Two folding drone blades need a hub that joins them to a motor bell and bears an estimated pull of 2.8 kN from each at 6,200 rpm. From the bell's top and axis: a shaft head 13.95 mm across stands 2 mm high, and M3 threads lie at (±8, ±10); the blades pivot at x = ±33 on bushes 11.95 mm across and 16.1 mm long, each held by an M5 x 25 screw from above through a 2.28 mm strap, which has two more M3 screws at x = ±9. Each blade eye is 13 mm high with 1.6 mm of washers and 11.8 mm in radius, widening to a neck 12.5 mm either side of its line at 21 mm from the pivot, and must fold 90 degrees both ways and stop there; 1,800 hubs a year.

The blades' pulls oppose each other, so the hub is a straight bar between the pivots, with the strap sharing the load above. I mill it from 6061 flat bar in two set-ups and anodise it.

Each bush stands in a 12 mm seat, 1.5 mm deep, which takes the side load off the M5 thread. The middle block rises to 24.1 mm, level with the bushes' tops, so the strap lies flat and clamps the bushes while the blades stay free. Its ends lie 20.87 mm from the axis, 12.13 mm from each pivot, to stop the folded blades at 90 degrees. They reach only 10 mm to either side, and there a blade's flank is 11.8 + 0.7 x 10/21 = 12.13 mm from its line. Ends set for the neck's full 12.5 mm would let a blade swing about 2 degrees past 90 before it stops.

Between the ends the block narrows to 12 mm. That lets a key reach the four bell screws, whose heads sit on a foot 4 mm thick and 27 mm wide. A 14 mm recess centres the hub on the shaft's head. Outside the foot the underside is 1.5 mm clear of the bell, so the hub bears only round its screws.

The model, in FreeCAD:

```python
"""Propeller hub."""

import FreeCAD as App
import Part
from FreeCAD import Vector

CLEAR = {3: 3.4, 4: 4.5, 5: 5.5, 6: 6.6}  # clearance holes
PITCH = {3: 0.5, 4: 0.7, 5: 0.8, 6: 1}
SHAFT_HEAD_D = 14
PIVOT_R, HUB_W, HUB_WAIST, HUB_WAIST_L, HUB_FILLET = 33, 20, 12, 29, 3.5
HUB_FOOT_L, HUB_FOOT_W, HUB_FOOT_H, HUB_RELIEF = 36, 27, 4, 1.5
HUB_RECESS = 2.5
HUB_SEAT = 9.5
HUB_SCREWS = [(x, y) for x in (-8, 8) for y in (-10, 10)]
STRAP_SCREWS, STRAP_TAP = [(-9, 0), (9, 0)], 7
BUSH_D = 12
BUSH_SEAT = 1.5
ROOT_R = 11.8
WASHER_T = 1
WAVE_H = 0.6
EYE_H = 13
BUSH_L = BUSH_SEAT + WASHER_T + EYE_H + WAVE_H
HUB_H = HUB_SEAT - BUSH_SEAT + BUSH_L
BLADE_ROWS = [(21, 12.5, -12.5, 0, 0, 6, 6), (31, 13.5, -16, 1, -1.4, 5.9, 3.8), (48, 15, -25, 3.2, -6, 5.1, 1.4),
              (80, 18, -36, 4.6, -11.5, 4.2, 1), (130, 17, -32, 4.6, -7.5, 3.6, 1), (190, 14, -26, 4.6, -2.6, 2.9, 1),
              (250, 11, -19, 4.6, 1.2, 2.2, 1), (285, 7, -14, 4.5, 2.7, 1.6, 1), (297, -2, -11, 4.1, 3.4, 1.2, 1)]


def holes(d, spots, z0=-600, z1=600):
    return [Part.makeCylinder(d / 2, z1 - z0, Vector(x, y, z0)) for x, y in spots]


def tapped(size, at, way, depth):
    """A blind tapped hole with its run-out and drill point."""
    core, deep = size - PITCH[size], depth + 3 * PITCH[size]
    thread = Part.makeCylinder(size / 2, depth, at, way)
    run_out = Part.makeCylinder(core / 2, deep, at, way)
    point = Part.makeCone(core / 2, 0, 0.3 * core, at + way * deep, way)
    return thread.multiFuse([run_out, point])


def block(x0, x1, y0, y1, z0, z1):
    return Part.makeBox(x1 - x0, y1 - y0, z1 - z0, Vector(x0, y0, z0))


def round_uprights(shape, radius, reach):
    """Fillets the upright edges closer to the YZ plane than reach."""
    edges = [e for e in shape.Edges if e.BoundBox.ZLength > 1 and abs(e.CenterOfMass.x) < reach]
    return shape.makeFillet(radius, edges)


PIVOTS = [(-PIVOT_R, 0), (PIVOT_R, 0)]
# A blade's flank widens from eye to neck; folded, it meets the corners of the block's end
HUB_STOP = PIVOT_R - ROOT_R - (BLADE_ROWS[0][1] - ROOT_R) * HUB_W / 2 / BLADE_ROWS[0][0]


def slot(length, width, height):
    """An upright slot, length between its centres."""
    x, r = length / 2, width / 2
    edges = [
        Part.LineSegment(Vector(-x, -r, 0), Vector(x, -r, 0)).toShape(),
        Part.Arc(Vector(x, -r, 0), Vector(x + r, 0, 0), Vector(x, r, 0)).toShape(),
        Part.LineSegment(Vector(x, r, 0), Vector(-x, r, 0)).toShape(),
        Part.Arc(Vector(-x, r, 0), Vector(-x - r, 0, 0), Vector(-x, -r, 0)).toShape(),
    ]
    return Part.Face(Part.Wire(edges)).extrude(Vector(0, 0, height))


def hub_outline(waist, height):
    """The propeller hub from above: with its foot, or with the waist above the foot."""
    outline = slot(2 * PIVOT_R, HUB_W, height)
    if waist:
        for y in (HUB_WAIST / 2, -HUB_WAIST / 2 - HUB_W):
            notch = block(-HUB_WAIST_L / 2, HUB_WAIST_L / 2, y, y + HUB_W, 0, height)
            outline = outline.cut(round_uprights(notch, HUB_FILLET, HUB_WAIST_L))
        return outline
    wide, y = (HUB_FOOT_L - 3 + HUB_W) / 2, HUB_FOOT_W / 2
    narrow = wide - y  # 45 degree flanks
    corners = [(wide, 0), (narrow, y), (-narrow, y), (-wide, 0), (-narrow, -y), (narrow, -y), (wide, 0)]
    foot = Part.Face(Part.makePolygon([Vector(px, py, 0) for px, py in corners]))
    outline = outline.fuse(foot.extrude(Vector(0, 0, height))).removeSplitter()
    return round_uprights(outline, HUB_FILLET, HUB_FOOT_L / 2)


hub = hub_outline(False, HUB_FOOT_H).fuse(hub_outline(True, HUB_H)).removeSplitter()
for side in (-1, 1):
    hub = hub.cut(block(*sorted((side * HUB_STOP, side * 2 * PIVOT_R)), -HUB_W, HUB_W, HUB_SEAT, HUB_H))
    hub = hub.cut(block(*sorted((side * HUB_FOOT_L / 2, side * 2 * PIVOT_R)), -HUB_W, HUB_W, 0, HUB_RELIEF))

cuts = holes(SHAFT_HEAD_D, [(0, 0)], 0, HUB_RECESS)
cuts += holes(CLEAR[3], HUB_SCREWS)
cuts += holes(5, PIVOTS)
cuts += holes(BUSH_D, PIVOTS, HUB_SEAT - BUSH_SEAT, HUB_SEAT)
for x, y in STRAP_SCREWS:
    cuts.append(tapped(3, Vector(x, y, HUB_H), Vector(0, 0, -1), STRAP_TAP))
for tool in cuts:
    hub = hub.cut(tool)

result = hub.removeSplitter()
Part.show(result)
```
